This spring opens the arches of an office file by lifting a crank of 4 mm wire. Heights are from the top of the steel plate it lies on, distances from the arch's axle. The crank's underside is 6.3 mm up and 24.7 mm in front; it is humped, with a 10 mm inner radius, and its arms leave 24 mm between them. The spring must push up with about 22 N there, and still with 5 N when the crank has risen 6.6 mm. It is held by two bridges 9.6 mm behind the axle, 8.5 mm either side of the middle, each 2.5 mm wide and 0.5 mm clear of the plate over a 10 mm length. The plate is open from 1.9 mm behind the axle forward. It works 10,000 times; 2,000,000 are made a year.

With so little height under the crank, a flat leaf is the natural form: 0.4 mm hardened spring steel, blanked and bent on a multi-slide.

The bending moment grows from tip to heel, so the width does too, from 4 to 26 mm. At the heel the stress is 22 x 27.7 / (26 x 0.4² / 6) = 880 MPa, and somewhat more inside the bend: high but within the range of hardened strip. Fatigue life is to be tested. The heel sits 3 mm behind the axle, on solid plate.

Behind it an 8 mm notch leaves two tongues, each 9 mm wide, which slip under the bridges. Their ends turn up 30 degrees and catch behind, so no fastener is needed.

In front the free leaf rises at 41 degrees and bows over to 24; pressed down, it is nearly level under the crank. Its narrow tip fits inside the hump and bears on its two edges.

The program draws the leaf free. Under the shut crank there is room for a rise of only 20 degrees at the heel; bent to that shape, the leaf would not push at all. So the bend at the heel is 41 degrees. The free leaf stands 21 degrees higher, about 9.5 mm at the crank, which gives about 22 N with the crank down and 6 N when it has risen 6.6 mm. Its tip then ends 22.5 mm in front of the axle, just behind the wire of the shut crank, so the arch is put in swung open and presses the leaf down as it shuts.

CAD program (FreeCAD, mm):

```python
"""Leaf spring, drawn free; the shut crank presses it 21 degrees lower in front of the heel.

y = 0 is the arch's axle, and z = 0 the underside of the plate, 1 mm below its top.
"""

import FreeCAD as App
import Part
from FreeCAD import Vector
from math import cos, radians, sin, sqrt, tan

WIRE = 4
CRANK_X = 14
CRANK_Z = 5
HUMP_R = 12
HUMP_SLOPE = 20
CRANK_GAP = 0.7
PLATE = 1
BASE_REAR = 13
UPRIGHT_Y = 29
BRIDGE_Y = -9.6
BRIDGE_W = 2.5
FLAT_T = 0.4 * WIRE
PLAY = 0.1
LEAF_T, LEAF_W, LEAF_TIP_W, NOTCH_W, LEAF_R = 0.4, 26, 4, 8, 2
LEAF_HEEL, LEAF_RISE, LEAF_SLOPE, LEAF_BOW, LEAF_OVER = -3, 20, 3, 30, 1.8  # the heel stands on solid plate, behind the window
LEAF_FREE = 21  # degrees that the free leaf stands higher than under the shut crank, where its rise and slope are given
LIP_L, LIP_ANGLE = 1.4, 30  # catches behind the bridges
LEVER_Y = UPRIGHT_Y - (PLAY + FLAT_T) / 2
CRANK_Y = LEVER_Y - (FLAT_T + WIRE) / 2 - CRANK_GAP
HUMP_Z = CRANK_Z + CRANK_X * tan(radians(HUMP_SLOPE))
HUMP_CENTRE_Z = HUMP_Z - HUMP_R / cos(radians(HUMP_SLOPE))
LEAF_WAY = Vector(0, cos(radians(LEAF_SLOPE)), sin(radians(LEAF_SLOPE)))
LEAF_SEAT = Vector(0, CRANK_Y, HUMP_CENTRE_Z + sqrt((HUMP_R - WIRE / 2)**2 - (LEAF_TIP_W / 2)**2) - LEAF_T / 2)
HEEL = Vector(0, LEAF_HEEL, PLATE + LEAF_T / 2)
LIP_ROOT = Vector(0, BRIDGE_Y - BRIDGE_W / 2 - 1.5 * LEAF_T, HEEL.z)
RISE, SLOPE = tan(radians(LEAF_RISE)), tan(radians(LEAF_SLOPE))
BOW_Y = (LEAF_SEAT.z - HEEL.z + HEEL.y * RISE - LEAF_SEAT.y * SLOPE) / (RISE - SLOPE)


def free(point):
    """Where a point of the pressed leaf, in front of the heel, stands when the leaf is free."""
    arm, turn = point - HEEL, radians(LEAF_FREE)
    return HEEL + Vector(0, arm.y * cos(turn) - arm.z * sin(turn), arm.y * sin(turn) + arm.z * cos(turn))


LEAF_PATH = [LIP_ROOT + Vector(0, -LIP_L * cos(radians(LIP_ANGLE)), LIP_L * sin(radians(LIP_ANGLE))), LIP_ROOT, HEEL,
             free(Vector(0, BOW_Y, HEEL.z + (BOW_Y - HEEL.y) * RISE)), free(LEAF_SEAT + LEAF_WAY * LEAF_OVER)]
LEAF_RADII = [LEAF_R, LEAF_R, LEAF_BOW]
LEAF_NOTCH = BRIDGE_Y + BRIDGE_W / 2 + 2 * PLAY


def bent_line(points):
    """Edges through the points: a line, then an arc of three points and a line for each bend."""
    edges = [Part.makeLine(points[0], points[1])]
    for start, mid, end, line_end in zip(points[1::3], points[2::3], points[3::3], points[4::3]):
        edges += [Part.Arc(start, mid, end).toShape(), Part.makeLine(end, line_end)]
    return edges


def strip(points, radii, thickness):
    """Section of bent sheet, from the corners of its middle line."""
    ways = [(b - a).normalize() for a, b in zip(points, points[1:])]
    normals = [Vector(0, -way.z, way.y) * (thickness / 2) for way in ways]
    middle = [(points[0], normals[0])]
    for i, radius in enumerate(radii):
        corner = points[i + 1]
        half_turn = ways[i].getAngle(ways[i + 1]) / 2
        setback = radius * tan(half_turn)
        inward = (ways[i + 1] - ways[i]).normalize()
        mid_normal = (normals[i] + normals[i + 1]).normalize() * (thickness / 2)
        middle.append((corner - ways[i] * setback, normals[i]))
        middle.append((corner + inward * (radius / cos(half_turn) - radius), mid_normal))
        middle.append((corner + ways[i + 1] * setback, normals[i + 1]))
    middle.append((points[-1], normals[-1]))
    left = [p + n for p, n in middle]
    right = [p - n for p, n in reversed(middle)]

    edges = bent_line(left) + [Part.makeLine(left[-1], right[0])]
    edges += bent_line(right) + [Part.makeLine(right[-1], left[0])]
    return Part.Face(Part.Wire(edges))


def both_sides(half):
    return half + [Vector(-p.x, p.y, p.z) for p in half[::-1]]


def leaf_outline(lip, notch, heel, tip):
    return both_sides([Vector(NOTCH_W / 2, notch, 0), Vector(NOTCH_W / 2, lip, 0), Vector(LEAF_W / 2, lip, 0),
                       Vector(LEAF_W / 2, heel, 0), Vector(LEAF_TIP_W / 2, tip, 0)])


corners = leaf_outline(-BASE_REAR, LEAF_NOTCH, LEAF_HEEL, LEAF_PATH[-1].y + LEAF_T)
outline = Part.Face(Part.makePolygon(corners + corners[:1])).extrude(Vector(0, 0, LEAF_PATH[-1].z + LEAF_T))

section = strip(LEAF_PATH, LEAF_RADII, LEAF_T)
section.translate(Vector(-LEAF_W / 2, 0, 0))
result = section.extrude(Vector(LEAF_W, 0, 0)).common(outline)
Part.show(result)
```
